With 2.8 million a year, this is one of the two most numerous mouldings in a toy car: the core on which a soft roller turns. It runs on a fixed pin, 1.5 mm thick, of hardened stainless steel, between two tabs 35.6 mm apart. Over it goes a hollow rubbery tyre, 33 mm long, which must neither creep nor sag. From the roller's middle, the tyre's hollow is 12.2 mm across, narrows in an arc to 8.6 mm at ±13, stays so to ±14.8 and opens slightly to its ends at ±16.5. One roller at times carries a whole wheel, 1.5 N, and far more in a fall. The floor may be wet, and nobody will oil it.

A solid core would be 12 mm thick, and would sink and cool slowly in the mould. So this one is a row of thin features in PP, which runs dry on steel.

A bush at each end, 4.7 mm long, carries the bore of 1.7 mm. Its collar is 8.9 mm across in the tyre's 8.6 mm mouth, so it grips. The core is 35.2 mm long, which leaves 0.2 mm at each tab, and the slim 4.2 mm ends keep the rubbing faces small.

Between the bushes, four discs 1 mm thick follow the hollow's arc: about 12.1 mm across at ±2.6 and 10.9 at ±7.8. They bear the tyre in the middle, where it meets the floor, and their girth keeps it from creeping lengthwise. The tyre must stretch by 40 % to pass them. Two rails join discs and bushes. A pin drawn from each end of the mould forms the bore.

CAD program (build123d, mm):

```python
"""Roller core. Two bushes and a row of discs on a pair of rails. The discs fill the tyre's hollow, bear it on the pin and keep it from creeping."""

import math
from build123d import *

HIDDEN_DRAFT = math.tan(math.radians(0.7))
PLAY = 0.2  # running clearance of moulded fits
TYRE_MOUTH = 8.6
TYRE_HOLLOW = 12.2
CORE_HALF, CORE_STUB_D = 17.6, 4.2
CORE_COLLAR = (13, 14.8)  # from, to
CORE_DISCS, CORE_DISC_T, CORE_RAIL_Y = 4, 1, 3
ROLLER_PIN_D = 1.5


def inset(outline, by):
    """An outline with its edges moved inward, all alike or each by its own amount."""
    count = len(outline)
    by = by if isinstance(by, (list, tuple)) else [by] * count
    edges = list(zip(outline, [*outline[1:], outline[0]]))
    turn = math.copysign(1, sum(a[0] * b[1] - b[0] * a[1] for a, b in edges))
    lines = []
    for (a, b), step in zip(edges, by):
        nx, ny = turn * (a[1] - b[1]) / math.dist(a, b), turn * (b[0] - a[0]) / math.dist(a, b)
        lines.append((nx, ny, nx * a[0] + ny * a[1] + step))
    return [((c * e - b * f) / (a * e - b * d), (a * f - c * d) / (a * e - b * d))
            for (a, b, c), (d, e, f) in zip([lines[-1], *lines[:-1]], lines)]


def faceted(*rings):
    """A loft with flat facets through rings of corners."""
    faces = [Face(Wire.make_polygon(ring)) for ring in (rings[0], rings[-1])]
    for low, high in zip(rings, rings[1:]):
        faces += [Face(Wire.make_polygon([low[k - 1], low[k], high[k], high[k - 1]])) for k in range(len(low))]
    return Solid(Shell(faces)).fix()


def pad(outline, *levels):
    """An outline extruded along z with bevels: each level is (z, inset)."""
    return faceted(*[[(x, y, z) for x, y in inset(outline, by)] for z, by in levels])


def rect(x0, x1, y0, y1):
    return [(x0, y0), (x1, y0), (x1, y1), (x0, y1)]


def turned(*profile):
    """A profile of (radius, z) revolved about z."""
    return Solid.revolve(Face(Wire.make_polygon([(r, 0, z) for r, z in profile])), 360, Axis.Z)


def rod(d, z0, z1):
    return turned((0, z0), (d / 2, z0), (d / 2, z1), (0, z1))


def lengthwise(solid):
    return solid.moved(Rotation(0, 90, 0))


inner, outer = CORE_COLLAR
grip, rise, half = TYRE_MOUTH / 2 + 0.15, (TYRE_HOLLOW - TYRE_MOUTH) / 2, CORE_DISC_T / 2
arc = (inner ** 2 + rise ** 2) / (2 * rise)
hollow = lambda x: TYRE_HOLLOW / 2 - arc + math.sqrt(arc ** 2 - x ** 2)
with BuildPart() as core:
    with Locations(Rotation(0, 90, 0), Rotation(0, -90, 0)):
        add(turned((0, inner - 0.1), (grip, inner), (grip, outer - 0.4), (grip - 0.4, outer), (CORE_STUB_D / 2, outer + 0.1), (CORE_STUB_D / 2, CORE_HALF), (0, CORE_HALF)))
    for x in [inner * (2 * k + 1 - CORE_DISCS) / (CORE_DISCS + 1) for k in range(CORE_DISCS)]:
        drafted = pad(rect(x - half, x + half, -8, 8), (-8, 8 * HIDDEN_DRAFT), (0, 0), (8, 8 * HIDDEN_DRAFT))
        add(drafted.intersect(lengthwise(rod(2 * hollow(x), -inner, inner))).solid())
    with Locations((0, CORE_RAIL_Y), (0, -CORE_RAIL_Y)):
        Box(2 * inner + 1, 1.0, 2)
    Cylinder((ROLLER_PIN_D + PLAY) / 2, 2 * CORE_HALF, rotation=(0, 90, 0), mode=Mode.SUBTRACT)

result = core.part
```
